On the inner side of each leg of a powered knee brace, a shaft joins the thigh bar to the fork of the shank and lets the knee bend through 120 degrees. Measure from the middle plane of the thigh bar, which is 5 mm thick and has a reamed 17.00 mm hole. The shaft must neither turn nor creep in that hole. On each side runs a 15 × 24 × 5 mm ball bearing, whose near face lies 2.9 mm from the middle plane; its inner ring has a 17.9 mm shoulder. The fork needs about 0.1 mm of end play in all. Allow 700 N across the shaft. Nothing may stand more than 9 mm from the middle plane, as the wearer's leg is close. Sweat reaches it. We need 40 a year.

The shaft has to grip the bar, carry two bearings and set their end play, so one turned piece does all three. Stainless steel 303 resists sweat and cuts freely.

The middle collar is 17.06 mm across, a 0.06 mm press in the reamed hole. It is 5.7 mm long against 5.8 mm between the bearings, which leaves 0.1 mm of room for the play. At 17.06 mm it also stays below the inner rings' 17.9 mm shoulders, so it never rubs a seal.

Both journals are 14.98 to 14.99 mm, a sliding fit in the bearings, and end flush with their outer faces at 7.9 mm. A light press, at 15.005 mm, would miss the end play: it would hold both inner rings on the shaft, so the fork couldn't float in its 0.1 mm, and the bearings could stay loaded against each other once the fork is screwed up. The knee only swings, and the rings can do without the press. All edges that enter a seat have 0.3 mm chamfers.

A 10 mm bore from the leg side saves weight and stops 4.9 mm short of the far end. Each journal takes 350 N at 2.55 mm from the collar. On a 15 mm tube with a 10 mm bore that is only 3.4 MPa.

The model, in FreeCAD:

```python
"""Knee shaft."""

import FreeCAD as App
import Part
from FreeCAD import Vector

JOURNAL_SLIP = 0.015  # in a bearing's bore, give or take 0.005: the inner rings slide, which frees the end play
THIGH_BAR_T = 5
KNEE_GAP = 1.5  # each side of the thigh bar
STOP_T = THIGH_BAR_T + 2 * KNEE_GAP
KNEE_BEARING, BEARING_FLANGE, KNEE_PLAY = (15, 24, 5), (26.5, 1.1), 0.1  # F6802; the shaft's collar is that much shorter than the room between the bearings
KNEE_COLLAR_D, KNEE_PRESS, KNEE_HOLLOW = 17, 0.06, (10, 3)  # the hollow: diameter, floor
BEARING_FACE = STOP_T / 2 - BEARING_FLANGE[1]
KNEE_SHAFT_COLLAR, KNEE_SHAFT_END = BEARING_FACE - KNEE_PLAY / 2, BEARING_FACE + KNEE_BEARING[2]
JOURNAL_R = (KNEE_BEARING[0] - JOURNAL_SLIP) / 2
COLLAR_R = (KNEE_COLLAR_D + KNEE_PRESS) / 2


def shaft_half(collar, end):
    return [(JOURNAL_R - 0.3, end), (JOURNAL_R, end - 0.3), (JOURNAL_R, collar), (COLLAR_R - 0.3, collar), (COLLAR_R, collar - 0.3)]


SHAFT_INNER_HALF = [*((r, -z) for r, z in shaft_half(KNEE_SHAFT_COLLAR, KNEE_SHAFT_END)[::-1]), (KNEE_HOLLOW[0] / 2, -KNEE_SHAFT_END), (KNEE_HOLLOW[0] / 2, KNEE_HOLLOW[1]), (0, KNEE_HOLLOW[1])]
KNEE_SHAFT_PROFILE = [(0, KNEE_SHAFT_END), *shaft_half(KNEE_SHAFT_COLLAR, KNEE_SHAFT_END), *SHAFT_INNER_HALF]

points = [Vector(r, 0, z) for r, z in KNEE_SHAFT_PROFILE]
profile = Part.Face(Part.makePolygon(points + points[:1]))

result = profile.revolve(Vector(0, 0, 0), Vector(0, 0, 1), 360)
Part.show(result)
```
